We need a PH1 screwdriver (ISO 8764) that folds into the back of a pocketknife and swings out through 90°, 100,000 a year. Its pivot, a 2.94 mm rivet, is the datum: the tang turns in a 1.66 mm gap, a flat spring bears on it 3.2 mm from the axis and can be pushed in 1 mm, and the spring's nose, 1.8 mm to one side of the axis and 3.4 to 4.6 mm deep, can stop it when open. A folded file lies 1.36 mm below the middle plane of that gap and must not be touched, on the other side there is 4.3 mm of room, the length available is 46 mm, fingers must be able to catch the tool without a nail groove, and the tip may be leaned on sideways with 20 N.

A round shank, a cross tip and a flat tang in one small piece suit metal injection moulding. The material is stainless 420, hardened to 50 HRC, then ground.

The shank is 4.5 mm thick and the tip 39 mm from the pivot. Centred on the 1.6 mm tang, the shank would reach 2.25 mm down and hit the file. It is raised 1.2 mm, which leaves 0.3 mm. It is also tilted 6.5° to the tang, so when folded its end stands up where a finger can catch it; open, it stands 6.5° off square. The four flutes have walls along or across the mould's pull, also where they run out into the shank: a square groove merely tilted by 20° there would lean its upright walls almost 2° the wrong way and catch in the mould by about 0.05 mm, so each wall is sloped on its own and the upright ones stay upright.

The tang is squared for the spring, with a lug that meets its nose at 90°: 20 × 39 / 3.8 = 205 N on about 1.3 mm², or 160 MPa. The flat neck is only about 5.3 × 1.6 mm. Leaned on across its thin side it sees 20 × 27.7 / 2.26 mm³ = 245 MPa, which the hardened steel stands.

CAD program (CadQuery, mm):

```python
"""Driver. PH1 cross tip to ISO 8764; the shank stands off the tang's middle so that it passes the file."""

from math import cos, radians, sin, tan
import cadquery as cq

RIVET_HOLE = 3
TOOL_T = 1.6
BACK_SEAT, BACK_HEEL, BACK_STOP, BACK_LUG = 3.2, 4.2, 1.8, 4.4
DRIVER_D, DRIVER_L, DRIVER_NECK, DRIVER_TILT, DRIVER_RISE = 4.5, 39, 11.3, -6.5, 1.2
FLUTE_L, FLUTE_ROOT, FLUTE_TAPER, FLUTE_RUN_OUT = 2.5, 0.6, 5.75, 20  # PH1 to ISO 8764, with a sharp root


def turned(angle, *corners):
    """Corners (x, y, radius) turned about the origin."""
    c, s = cos(radians(angle)), sin(radians(angle))
    return [(x * c - y * s, x * s + y * c, *r) for x, y, *r in corners]


def contour(*corners):
    """A closed line from a sharp first corner through corners (x, y), each rounded by its radius if it has one."""
    points = [cq.Vector(*c[:2]) for c in corners]
    line = cq.Workplane("XY").moveTo(*corners[0][:2])
    for i in range(1, len(corners)):
        corner = points[i]
        if len(corners[i]) < 3:
            line = line.lineTo(corner.x, corner.y)
            continue
        radius = corners[i][2]
        back = (points[i - 1] - corner).normalized()
        ahead = (points[(i + 1) % len(points)] - corner).normalized()
        half = back.getAngle(ahead) / 2
        start = corner + back * (radius / tan(half))
        middle = corner + (back + ahead).normalized() * (radius / sin(half) - radius)
        end = corner + ahead * (radius / tan(half))
        line = line.lineTo(start.x, start.y).threePointArc((middle.x, middle.y), (end.x, end.y))
    return line.close()


def back_tool(*body):
    """Outline along -x: a squared tang whose corner lifts the leaf, the lug that stops it open, then the body from its top side round."""
    flat = (BACK_HEEL**2 - BACK_SEAT**2) ** 0.5
    lug = [(BACK_SEAT, BACK_STOP, 0.2), (BACK_LUG, BACK_STOP, 0.2), (BACK_LUG, BACK_SEAT - 0.1, 0.6)]
    belly = [(-7.5, -BACK_SEAT, 2), (-6.3, -BACK_SEAT, 3), (-3.5, 0.3 - BACK_SEAT, 10), (0, -BACK_SEAT, 10)]  # the kick
    return [(flat, -BACK_SEAT), (BACK_SEAT, -flat), *lug, (-5, BACK_SEAT, 10), *body, *belly]


def driver_tang(thickness):
    neck = turned(DRIVER_TILT, (-DRIVER_NECK, 2.8, 1), (-DRIVER_NECK - 2, 1.8), (-DRIVER_NECK - 2, -1.8), (-DRIVER_NECK, -2.5, 1))
    tang = contour(*turned(-DRIVER_TILT, *back_tool(*neck))).extrude(thickness / 2, both=True)
    return tang.faces(">Z").workplane(origin=(0, 0, 0)).hole(RIVET_HOLE)


def flute():
    """A square groove of the cross tip: it tapers like the screw's recess, then runs out."""
    # Each wall slopes on its own, not the groove as a whole, so that the upright ones stay along the mould's pull
    taper, run_out = (7 * tan(radians(slope)) / 2**0.5 for slope in (FLUTE_TAPER, FLUTE_RUN_OUT))
    wall = cq.Workplane("XY").polyline([(-7, run_out), (0, 0), (7, -taper), (7, 4), (-7, 4)]).close().extrude(5, both=True)
    square = wall.intersect(wall.rotate((0, 0, 0), (1, 0, 0), 90)).rotate((0, 0, 0), (1, 0, 0), 45)
    return square.translate((DRIVER_L - FLUTE_L, 0, FLUTE_ROOT))


r = DRIVER_D / 2

# The shank, drawn along +x
shank = (
    cq.Workplane("XY")
    .polyline([(DRIVER_NECK, 0), (DRIVER_NECK, r), (DRIVER_L - 3.2, r), (DRIVER_L, 0.65), (DRIVER_L + 0.2, 0)])
    .close()
    .revolve(360, (0, 0, 0), (1, 0, 0))
)
for roll in range(45, 360, 90):
    shank = shank.cut(flute().rotate((0, 0, 0), (1, 0, 0), roll))

# Slope at the neck, above the shank's axis
slope = (
    cq.Workplane("XZ")
    .workplane(offset=-DRIVER_D)
    .polyline([(DRIVER_NECK - 2, -r), (DRIVER_NECK + 4, 2 * r), (DRIVER_NECK - 2, 2 * r)])
    .close()
    .extrude(2 * DRIVER_D)
)
shank = shank.cut(slope).rotate((0, 0, 0), (0, 0, 1), 180).translate((0, 0, DRIVER_RISE))

result = shank.union(driver_tang(TOOL_T))
```
